Inside an unmanned aircraft's body, two printed shells meet end to end and need a former in the joint; the product takes one of this kind, for two aircraft a year. The outer section there is a rounded oval, 231 mm wide, reaching from 342 to 567 mm above the ground. Each shell has a rebate 1.5 mm deep whose edge lies 2.5 mm inside the surface. A 20 mm aluminium tube from the tail crosses the joint on the centreline at 482 mm. It pushes up, down or sideways with as much as 93 N. The end of an equipment deck, 3 mm thick, rests here with its underside at 372 mm. It is 92 mm wide at its tip and widens to 96 mm where it passes through the former. Leads pass inside the tube and below it.

Two rebates of 1.5 mm ask for a 3 mm sheet. Plywood is light, bonds well to nylon and is cut by laser straight from the outline, so nothing has to be made beforehand. The edge stays 2.65 mm inside the surface, which leaves 0.15 mm for glue.

The ring is about 19 mm wide. Across it runs a bar 34 mm high with a 20.3 mm hole, into which the tube is bonded. As a beam about 185 mm long, loaded in the middle by 93 N, the bar sees roughly 10 MPa beside the hole. The ring's grip on its ends lowers that.

Below the bar the middle is open for the leads, and above it as well. The lower opening begins at 372 mm, so that its edge carries the deck. There the oval is narrower than the deck, and a notch 98 mm wide and 5 mm high lets the deck's end through.

The model, in FreeCAD:

```python
"""Aft former, lying flat: x runs across from the centreline, y is the height above the ground, z goes through the sheet."""

import math
import FreeCAD as App
import Part
from FreeCAD import Vector


def sin(a):
    return math.sin(math.radians(a))


def cos(a):
    return math.cos(math.radians(a))


def between(a, b, share):
    return a + (b - a) * share


def steps(a, b, count):
    return [between(a, b, k / count) for k in range(count + 1)]


def last_before(values, v):
    """The index of the last of the rising values that is not above v."""
    return sum(1 for value in values if value <= v) - 1


BOND = 0.15  # glue line; it takes up the scatter of printed and laser-cut pieces
HULL = [
    (-775, 20, 464, 501, 482, 2.3, 2.0),
    (-740, 33, 448, 505, 479, 2.3, 2.0),
    (-700, 44, 433, 511, 476, 2.4, 2.1),
    (-600, 64, 410, 520, 471, 2.5, 2.2),
    (-500, 82, 387, 532, 467, 2.6, 2.2),
    (-400, 99, 365, 547, 464, 2.7, 2.3),
    (-300, 114, 344, 565, 462, 2.7, 2.3),
    (-200, 126, 325, 583, 460, 2.8, 2.3),
    (-100, 135, 309, 599, 459, 2.9, 2.3),
    (0, 139, 296, 609, 458, 2.9, 2.3),
    (100, 141, 286, 612, 456, 2.9, 2.3),
    (200, 141, 280, 610, 453, 2.9, 2.3),
    (300, 141, 277, 604, 449, 2.8, 2.3),
    (400, 139, 276, 593, 443, 2.7, 2.3),
    (500, 133, 278, 576, 434, 2.6, 2.3),
    (600, 121, 285, 550, 423, 2.4, 2.3),
    (700, 102, 299, 518, 412, 2.3, 2.2),
    (770, 83, 314, 490, 404, 2.2, 2.1),
    (830, 61, 332, 463, 398, 2.1, 2.1),
    (888, 35, 359, 434, 396, 2.0, 2.0),
    (912, 20, 376, 416, 396, 2.0, 2.0),
    (928, 4, 392, 400, 396, 2.0, 2.0),
]
AFT_X = -290
FORMER_T = 3
FORMER_INSET = 2.5
FORMER_W = 22
DECK_Z = 372
DECK_T = 3
TAIL_TUBE_D = 20
STAB_Z = 482


def row_at(rows, x):
    """The row at x, on smooth curves through the given rows."""
    k = min(max(last_before([r[0] for r in rows], x), 0), len(rows) - 2)

    def slope(j, i):
        a, b, c = rows[max(j - 1, 0)], rows[j], rows[min(j + 1, len(rows) - 1)]
        if a is b or b is c:
            return (c[i] - a[i]) / (c[0] - a[0])
        return ((b[i] - a[i]) * (c[0] - b[0]) / (b[0] - a[0]) + (c[i] - b[i]) * (b[0] - a[0]) / (c[0] - b[0])) / (c[0] - a[0])

    h = rows[k + 1][0] - rows[k][0]
    t = (x - rows[k][0]) / h
    return [(1 + 2 * t) * (1 - t) ** 2 * rows[k][i] + t * (1 - t) ** 2 * h * slope(k, i) + t * t * (3 - 2 * t) * rows[k + 1][i] + t * t * (t - 1) * h * slope(k + 1, i) for i in range(1, len(rows[0]))]


def oval(half, z0, z1, mid, above=2, below=2):
    """An outline across X, laid flat; a fullness of 2 is an ellipse."""
    spans = []
    for way, high, power in ((1, z1 - mid, above), (-1, z0 - mid, below)):
        fine = [(way * half * math.copysign(abs(cos(a)) ** (2 / power), cos(a)), mid + high * (sin(a) ** (2 / power) if 0 < a < 180 else 0)) for a in steps(0, 180, 240)]
        run = [0.0]
        for a, b in zip(fine, fine[1:]):
            run.append(run[-1] + math.dist(a, b))
        points = [Vector(*fine[0], 0)]
        for s in steps(0, run[-1], 12)[1:-1]:
            i = last_before(run, s)
            points.append(between(Vector(*fine[i], 0), Vector(*fine[i + 1], 0), (s - run[i]) / (run[i + 1] - run[i])))
        points.append(Vector(*fine[-1], 0))

        # upright at both ends; the slopes between settle where the curvature runs through
        step = run[-1] / 12
        slopes = [Vector(0, way * step, 0)] + [Vector(0, 0, 0)] * 11 + [Vector(0, -way * step, 0)]
        for _ in range(40):
            for i in range(1, 12):
                slopes[i] = ((points[i + 1] - points[i - 1]) * 3 - slopes[i - 1] - slopes[i + 1]) * 0.25
        for i in range(12):
            spans.append((points[i], points[i] + slopes[i] * (1 / 3), points[i + 1] - slopes[i + 1] * (1 / 3), step))

    spans = spans[1:] + spans[:1]  # the curve closes beside the tail tube, clear of the openings
    poles = [spans[0][0]]
    knots = [0.0]
    for _, p, q, step in spans:
        poles += [p, q]
        knots.append(knots[-1] + step)
    poles.append(spans[0][0])
    curve = Part.BSplineCurve()
    curve.buildFromPolesMultsKnots(poles, [4] + [2] * (len(spans) - 1) + [4], knots, False, 3)
    return Part.Wire([curve.toShape()])


def hull_row(x, inset=0):
    now, on = row_at(HULL, x), row_at(HULL, x + 1)
    half, z0, z1 = (now[i] + way * inset * math.hypot(1, on[i] - now[i]) for i, way in enumerate((-1, 1, -1)))
    return (half, z0, z1, *now[3:])


def hull_face(x, inset):
    """A section of the fuselage, laid flat."""
    return Part.Face(oval(*hull_row(x, inset)))


def band(z0, z1, half=200):
    corners = [(-half, z0), (half, z0), (half, z1), (-half, z1), (-half, z0)]
    return Part.Face(Part.makePolygon([Vector(a, b, 0) for a, b in corners]))


x = AFT_X

ring = hull_face(x, FORMER_INSET + BOND)
opening = hull_face(x, FORMER_W)

# a bar carries the tail tube
ring = ring.cut(opening.common(band(max(DECK_Z, hull_row(x, FORMER_W)[1] + 4), STAB_Z - 17)))
ring = ring.cut(opening.common(band(STAB_Z + 17, 650)))
ring = ring.cut(Part.Face(Part.Wire([Part.makeCircle(TAIL_TUBE_D / 2 + BOND, Vector(0, STAB_Z, 0))])))
ring = ring.cut(band(DECK_Z, DECK_Z + DECK_T + 2, 49))  # takes the end of the deck

result = ring.Faces[0].extrude(Vector(0, 0, FORMER_T)).removeSplitter()
Part.show(result)
```
